This plate is the underside of a truck's rear block on the cab side, and it ties the front arm's floor to the block. x is from the truck's centreline, y from the arm's tip; its top lies at one level throughout.

The arm's floor, up to x = 1,210, rests on it and ends at y = 1,400. A front wall stands on it from y = 1,400 to 1,415, out to x = 1,280. Behind that, the side wall's inner face is at x = 1,265. A bulkhead stands on it from y = 1,795 to 1,810, where the wheel arch begins. The inner web's face is at x = 738.

A steering gearmotor, about 280 wide and 340 long, goes in from below, centred near (1,025, 1,605). A cover closes that way with four M6 screws at 330 x 280 about the same point.

Reckon with 40 kN m by which the wheel bends the arm upward, a pull of some 130 kN in this plate. 120 a year.

The pull decides the section, and the gearmotor decides where it is weakest. I take 20 mm S355, laser-cut flat.

The opening is 300 x 356 with 15 mm corners, just enough for the gearmotor to pass. Beside it 227 mm of the 527 mm width remain. Less two screw holes that is 4,300 mm², so 130 kN gives about 30 MPa.

In front the plate reaches 80 mm under the arm's floor, to y = 1,320. This lap lets the pull pass through long fillet welds instead of one butt seam. From there the outer edge slants from x = 1,230 out to 1,280, so that the width grows gradually from arm to block.

Under the front wall the plate keeps the full 1,280. Behind it the edge steps in to 1,265 and meets the inside of the side wall. The plate ends at y = 1,810, flush with the bulkhead. The cover's holes are tapped M6.

The model, in CadQuery:

```python
"""Block floor."""

import cadquery as cq

ARM_IN = 678
ARM_OUT = 1220
ARM_LONG = 1400
WEB_T = 15
CHANNEL_W = 60
CHANNEL_BACK = ARM_IN + CHANNEL_W
BAY_LONG, BAY_OFF = 380, 275  # the bay of a steering gearmotor, and how far it begins from the steering axis of the rear wheel, at REAR_X, REAR_Y
BELLY, BELLY_SCREWS = (300, 356), (330, 280)  # service opening underneath
BLOCK_OUT = (1280, 1245)  # the cab side is the wider one
TOP_T = 20
BLOCK_ARCH = 1810
REAR_X = 1025
REAR_Y = 2070

BLOCK_BAY = REAR_Y - BAY_OFF


def belly_opening(at):
    window = cq.Workplane("XY").center(*at).rect(*BELLY).extrude(TOP_T).edges("|Z").fillet(15)
    holes = cq.Workplane("XY").center(*at).rarray(*BELLY_SCREWS, 2, 2).circle(6 / 2).extrude(TOP_T)
    return window.union(holes)


out = BLOCK_OUT[0]

floor = (
    cq.Workplane("XY")
    .polyline([
        (CHANNEL_BACK, 1320),
        (ARM_OUT + 10, 1320),
        (out, ARM_LONG),
        (out, ARM_LONG + WEB_T),
        (out - WEB_T, ARM_LONG + WEB_T),
        (out - WEB_T, BLOCK_ARCH),
        (CHANNEL_BACK, BLOCK_ARCH),
    ])
    .close()
    .extrude(TOP_T)
    .edges("|Z")
    .edges(cq.selectors.NearestToPointSelector((ARM_OUT + 10, 1320, TOP_T / 2)))
    .fillet(20)
    .cut(belly_opening((REAR_X, BLOCK_BAY - BAY_LONG / 2)))
)

result = floor
```
